Where a drone's landing leg is screwed under the body, its bending must reach both of the body's plates and not only the lower one, which takes a stiffener between them. The plates are 1.5 mm thick with 42 mm between their inner faces; each has two 4.5 mm holes 25 mm apart on a line across the body, those of one plate above those of the other, and the leg's 6 mm foot is clamped under the lower pair, while a foam seal begins 4.05 mm outboard of the outer holes' axis. In a touchdown at 0.5 m/s each stiffener takes 375 N at 158 mm from its middle, or 59 N m; 400 a year, kept light.

The two plates can take 59 N m as a pair of opposite forces, 1.36 kN each at 43.5 mm between their middles. The stiffener has to carry that force from one to the other, so I make it an upright frame, milled from flat bar in 7075-T6.

It is 42 mm high, 33 mm wide and 8 mm thick. The edge lies 4 mm outside each screw axis, just short of the seal. A 17 × 30 mm window with 4.5 mm corners, which suit the cutter, saves about 11 g. It leaves 6 mm bars along the plates and 8 × 8 mm columns at the screws. Each column bends with 680 N × 15 mm = 10 N m, about 125 MPa, against a yield of about 500 MPa.

Each column is tapped M4 from both ends, 10 mm deep in 12 mm holes. An M4 × 16 screw through foot and plate engages 8.5 mm, and takes up to 59 N m / 25 mm = 2.4 kN.

The model, in OpenSCAD:

```openscad
// Leg rib. Stands between the plates over a leg socket's screws, and shares the leg's moment between them.

$fn = 96;

PITCH = 0.7;                                // M4
BLIND = [10, 12];                           // blind holes: tapped and drilled depth
DECK_GAP = 42;
CUTTER_R = 4.5;                             // inside corners
LEG_SCREWS = [-24, 1];
RIB_T = 8;
RIB_EDGE = 4;
RIB_CHORD = 6;
RIB_SPAN = LEG_SCREWS[1] - LEG_SCREWS[0];
d = 4;
eps = 0.01;

// Holes along z: from z down, or up for a negative depth.
module drilled(points, d, z, depth) {
    for (p = points)
        translate([p[0], p[1], depth > 0 ? z - depth : z - eps])
            cylinder(d = d, h = abs(depth) + eps);
}

// Blind tapped holes: way 1 from above, -1 from below.
module tapped(points, z, way = 1) {
    drilled(points, d, z, way * BLIND[0]);
    drilled(points, d - PITCH, z, way * BLIND[1]);
}

module frame(span, thickness) {
    rotate([90, 0, 90])
        linear_extrude(thickness, center = true)
            difference() {
                square([span + 2 * RIB_EDGE, DECK_GAP], center = true);
                offset(r = CUTTER_R)
                    square([span - 2 * RIB_EDGE - 2 * CUTTER_R,
                            DECK_GAP - 2 * RIB_CHORD - 2 * CUTTER_R], center = true);
            }
}

difference() {
    frame(RIB_SPAN, RIB_T);
    for (way = [1, -1])
        tapped([[0, -RIB_SPAN / 2], [0, RIB_SPAN / 2]], way * DECK_GAP / 2, way);
}
```
